The nose of a racing quadcopter needs a right-hand side wall that guards its camera and joins the bottom and top plates. Coordinates are in mm from the craft's middle, x left, y rearward, z up from the bottom plate's upper face. The wall's inner face is at x -11. Both plates are 2.5 mm thick: the bottom one's front edge is at y -70.5, with an M3 screw at (-13.3, -66); the top one lies on z 31, front edge y -53.5, screw at (-13.3, -50.5). Both screws reach 5.5 mm in. Cross ties take M3 screws at (y, z) = (-74.3, -0.2), (-58, 29.5) and (-39, 26.6); a cover seats at x -15.6 with an M3 screw at (-58, 3.1). A soft mount plugs through the wall round the camera's pivot at (-69.5, 12.3). The wall meets gates head-on and shares 13 N from an action camera. 2,000 a year.

Head-on knocks decide this piece. It is milled from 7075-T6, 5 mm thick, so that it can take the hits and also hold screws in its edges.

Lips at the front cover both plates. The upper one stands flush with the top plate's upper face, and the lower one reaches 1.3 mm below the bottom plate, so a gate meets metal before it meets a plate's edge. Where the plates seat, the two square inside corners are relieved with 1.1 mm radius holes, because a round cutter would otherwise leave material under the plate's corner.

Behind the front rim the wall drops to 4.6 mm, which puts the cover's seat at x -15.6. The plate screws run in the middle of this web, with 0.8 mm of metal on each side of the M3 thread.

A shaped window and a slanted 10 x 4.2 mm slot take the soft mount's plugs and stop it turning. The outer edge is bevelled 0.9 mm.

CAD program (CadQuery, mm):

```python
"""Cage right."""

import math
import cadquery as cq

ARM_T = 6
MIDDLE_T = 2
POST_L = 23
Z_DECK = ARM_T + MIDDLE_T
Z_TOP = Z_DECK + POST_L
M3 = 3
M3_CLEAR = 3.2
ROUTED_R = 1.2
CAGE_X, CAGE_T, CAGE_WEB, CAGE_BEVEL = 11, 5, 4.6, 0.9
CAGE = [(-82.5, 11.5, 4), (-74.3, 27, 3), (-61, 33.5, 3), (-53.7, 33.5, 0.3), (-53.7, Z_TOP, 0), (-35.5, Z_TOP), (-35.5, 23, 3), (-46.5, 22, 3), (-57, 8), (-54.3, 5), (-54.3, 0), (-70.8, 0, 0), (-70.8, -3.8), (-76.2, -3.8, 3)]
CAGE_BLANK = [*CAGE[:3], (-30, CAGE[2][1]), (-30, CAGE[-1][1]), CAGE[-1]]
CAGE_RIM = [(-90, 40), (-52.5, 40), (-52.5, 26, 0), (-62.5, 26.5, 2), (-66, 27, 2), (-72, 24, 2), (-78.7, 11.5, 3), (-75.3, 3.4, 2), (-68.8, 3.4), (-68.8, -10), (-90, -10)]
CAGE_SCREW_X, CAGE_TOP_Y, CAGE_FOOT_Y, CAGE_TAP_DEEP = CAGE_X + CAGE_WEB / 2, -50.5, -66, 6.5
TIE_CHIN = (-74.3, -0.2)
TIE_BROW = (-58, 29.5)
TIE_REAR = (-39, 26.6)
CHEEK_SCREW = (-58, 3.1)
CAGE_WINDOW = [(-75.3, 16, 4), (-71.3, 23.3, 2.5), (-64, 19.8, 5), (-60.2, 13.3, 2.5), (-64.3, 10.2), (-64.3, 6.3, 2), (-68.6, 6.3, 2), (-68.6, 9.3), (-73.8, 9.8, 2.5)]
CAGE_SLOT_AT, CAGE_SLOT, CAGE_SLOT_ANGLE = (-60, 22.6), (10, 4.2), -28
RELIEF_R = 1.1  # dog-bone where a plate's corner seats


def side_view(corners, x, radius=0.0):
    """A closed wire in YZ at x through the corners, each rounded by its own radius or the general one."""
    points, bends = [cq.Vector(c[0], c[1]) for c in corners], []
    for k, corner in enumerate(corners):
        here, r = points[k], corner[2] if len(corner) > 2 else radius
        back, on = (points[k - 1] - here).normalized(), (points[(k + 1) % len(points)] - here).normalized()
        half = back.getAngle(on) / 2
        run = r / math.tan(half)
        bend = (here + back * run, here + (back + on).normalized() * (r / math.sin(half) - r), here + on * run) if run > 1e-3 else (here,)
        bends.append([(p.x, p.y) for p in bend])
    wire = cq.Workplane("YZ", origin=(x, 0, 0)).moveTo(*bends[0][-1])
    for bend in bends[1:] + bends[:1]:
        wire = wire.lineTo(*bend[0])
        if len(bend) == 3:
            wire = wire.threePointArc(bend[1], bend[2])
    return wire.close()


TIES = [TIE_CHIN, TIE_BROW, TIE_REAR]


def cage_reliefs():
    """Centres of the dog-bones at the two square inside corners."""
    step = RELIEF_R / 2**0.5
    return [(CAGE[4][0] + step, CAGE[4][1] + step), (CAGE[11][0] + step, CAGE[11][1] - step)]


hand = -1

outer = CAGE_X + CAGE_T
side = (
    side_view(CAGE_BLANK, CAGE_X, ROUTED_R)
    .extrude(CAGE_T)
    .faces(">X")
    .edges()
    .chamfer(CAGE_BEVEL)
    .intersect(side_view(CAGE, CAGE_X, ROUTED_R).extrude(CAGE_T))
)
web = side_view(CAGE_RIM, CAGE_X + CAGE_WEB, 1.6).moveTo(-62.5, 15).rect(65, 60).extrude(CAGE_T)
side = side.cut(web).cut(side_view(CAGE_WINDOW, CAGE_X, 0.8).extrude(CAGE_T))

holes = (
    cq.Workplane("YZ", origin=(CAGE_X, 0, 0))
    .pushPoints([CAGE_SLOT_AT])
    .slot2D(*CAGE_SLOT, CAGE_SLOT_ANGLE)
    .pushPoints(TIES)
    .circle(M3_CLEAR / 2)
    .pushPoints([CHEEK_SCREW])
    .circle(M3 / 2)
    .pushPoints(cage_reliefs())
    .circle(RELIEF_R)
    .extrude(outer)
)
screws = (  # M3 for the two plates
    cq.Workplane("XY")
    .pushPoints([(CAGE_SCREW_X, CAGE_TOP_Y, Z_TOP - CAGE_TAP_DEEP), (CAGE_SCREW_X, CAGE_FOOT_Y, 0)])
    .cylinder(CAGE_TAP_DEEP + 0.5, M3 / 2, centered=(True, True, False))
)
side = side.cut(holes).cut(screws)
if hand < 0:
    side = side.mirror("YZ")

result = side
```
